- Holds one end of a load wheel's axle under a leg of the cart. Eight per cart, 480 a year.
- Datum: axle centre, and the face toward the wheel.
- Leg: flat face 310 x 60 mm, 110 mm above the axle, with M20 threads 130 mm either side and a 12 mm dowel in the middle. Screws go in from below.
- Spherical roller bearing 90 x 160 x 40, from 14 to 54 mm behind the wheel-side face. It needs 0.5 mm of end play each way.
- Lip seal 100 x 130 x 12 on the wheel's side.
- Cover on the far side: four M8 screws on a 182 mm circle, and a spigot 159.9 mm across that reaches 5.5 mm into the bearing's seat.
- Load: up to 64 kN toward the leg, in a sideways skid with the cart's 20 t standing 500 mm astern of its middle, and up to 45 kN along the axle.
- The floor is 195 mm below the axle.

The wheel pushes the bearing up against the leg, so the iron between them is in compression and the two M20 screws only resist side loads. That suits a ductile iron casting, and 480 a year pay for the pattern.

The body is 60 mm wide like the leg, round at 104 mm radius, with 22 to 24 mm of wall outside the bearing. Its foot is 310 mm long and 35 mm thick under the spot-faced screw heads. The sides have 1.5° of draft.

A 13.5 mm wall on the wheel's side carries the seal and stops the bearing, half a millimetre away. The bearing seat is bored 46.5 mm deep from the far side, which also leaves room for the cover's spigot. Foot, the faces toward wheel and cover, seats and threads are machined. Two 6.6 mm holes clamp the casting to the mill.

The part in build123d (millimetres):

```python
"""Bearing housing."""

import math
from build123d import *

PITCH = {3: 0.5, 4: 0.7, 5: 0.8, 6: 1, 8: 1.25, 10: 1.5, 12: 1.75, 16: 2, 20: 2.5}
TAP_DRILL = {3: 2.5, 4: 3.3, 5: 4.2, 6: 5, 8: 6.8, 10: 8.5, 12: 10.2, 16: 14, 20: 17.5}
CLEAR = {4: 4.5, 5: 5.5, 6: 6.6, 8: 9, 10: 11, 12: 12.5, 16: 17.5, 20: 22}
SLIP = 0.04
LEAD_IN = 1
DRAFT = 1.5
CLAMP_D = 6.6  # holes by which pieces too wide for the vise are screwed to the mill's plate
CLAMPS = {"caster beam": [(x, y) for x in (-790, 790) for y in (-155, 155)], "caster plate": [(x, y) for x in (-160, 105) for y in (-105, 105)], "fork plate": [(x, y) for x in (-45, 45) for y in (-235, 235)],
          "carrier": [(x, y) for x in (-170, 170) for y in (-190, 190)], "leg": [(-70, 227), (70, 227), (0, 170)], "housing": [(-95, -93), (95, -93)], "cover": [(0, 134), (138, 134), (-134, 0)]}
LOAD_BEARING = (90, 160, 40)
LOAD_SEAL = (100, 130, 12)
HOUSING_W = 60
HOUSING_R = 104
HOUSING_LIP = 13.5
CENTRE_H = 110
FOOT_L = 310
FOOT_T = 35
FOOT_BOLT = 130
FOOT_SPOT = 36
CAP_PCD = 182
DOWEL_D, DOWEL_L = 12, 30


def polar(radius, degrees, x=0):
    return (x + radius * math.cos(math.radians(degrees)), radius * math.sin(math.radians(degrees)))


def circle_of(diameter, count, start=0, x=0):
    return [polar(diameter / 2, start + 360 * k / count, x) for k in range(count)]


def rod(d, z0, z1, mode=Mode.ADD, at=((0, 0),)):
    with Locations(*[(x, y, (z0 + z1) / 2) for x, y in at]):
        Cylinder(d / 2, abs(z1 - z0), mode=mode)


def holes(d, z0, z1, at=((0, 0),)):
    rod(d, z0, z1, Mode.SUBTRACT, at)


def block(x, y, z, mode=Mode.ADD):
    with Locations((sum(x) / 2, sum(y) / 2, sum(z) / 2)):
        Box(abs(x[1] - x[0]), abs(y[1] - y[0]), abs(z[1] - z[0]), mode=mode)


def seat(d, top, depth, at=((0, 0),), edge=LEAD_IN):
    """A bore down from top (up, if depth is negative), with its lead-in."""
    holes(d, top - depth, top, at)
    with Locations(*[Location((x, y, top), (180 * (depth > 0), 0, 0)) for x, y in at]):
        Cone(d / 2 + edge, d / 2, edge, align=(Align.CENTER, Align.CENTER, Align.MIN), mode=Mode.SUBTRACT)


def tapped(d, depth, *places):
    """Blind threads, drilled three pitches deeper."""
    with Locations(*places):
        Hole(d / 2, depth)
        Hole(TAP_DRILL[d] / 2, depth + 3 * PITCH[d])


def housing_outline(stock=0):
    """The plummer block as cast, foot toward -y."""
    with BuildSketch() as outline:
        Circle(HOUSING_R)
        Rectangle(2 * HOUSING_R, CENTRE_H, align=(Align.CENTER, Align.MAX))
        with Locations((0, -CENTRE_H - stock)):
            Rectangle(FOOT_L, FOOT_T + stock + 3, align=(Align.CENTER, Align.MIN))
        fillet([v for v in outline.vertices() if abs(v.Y - (FOOT_T + 3 - CENTRE_H)) < 0.01], 4)
    return outline.sketch


CAP_HOLES = circle_of(CAP_PCD, 4, 45)

with BuildPart() as part:
    extrude(housing_outline(5), HOUSING_W, taper=DRAFT)
    block((-FOOT_L, FOOT_L), (-2 * CENTRE_H, -CENTRE_H), (0, HOUSING_W), Mode.SUBTRACT)
    seat(LOAD_BEARING[1] + SLIP, HOUSING_W, HOUSING_W - HOUSING_LIP)
    seat(LOAD_SEAL[1], HOUSING_LIP, HOUSING_LIP)
    tapped(8, 18, *[(x, y, HOUSING_W) for x, y in CAP_HOLES])
    holes(CLAMP_D, 0, HOUSING_W, CLAMPS["housing"])
    with Locations(Plane.ZX.offset(FOOT_T - CENTRE_H)), Locations(*[(HOUSING_W / 2, s * FOOT_BOLT) for s in (-1, 1)]):
        Hole(CLEAR[20] / 2, FOOT_T)
        Cylinder(FOOT_SPOT / 2, 10, align=(Align.CENTER, Align.CENTER, Align.MIN), mode=Mode.SUBTRACT)
    with Locations(Plane.XZ.offset(CENTRE_H)), Locations((0, HOUSING_W / 2)):
        Hole(DOWEL_D / 2, DOWEL_L / 2)

result = part.part
```
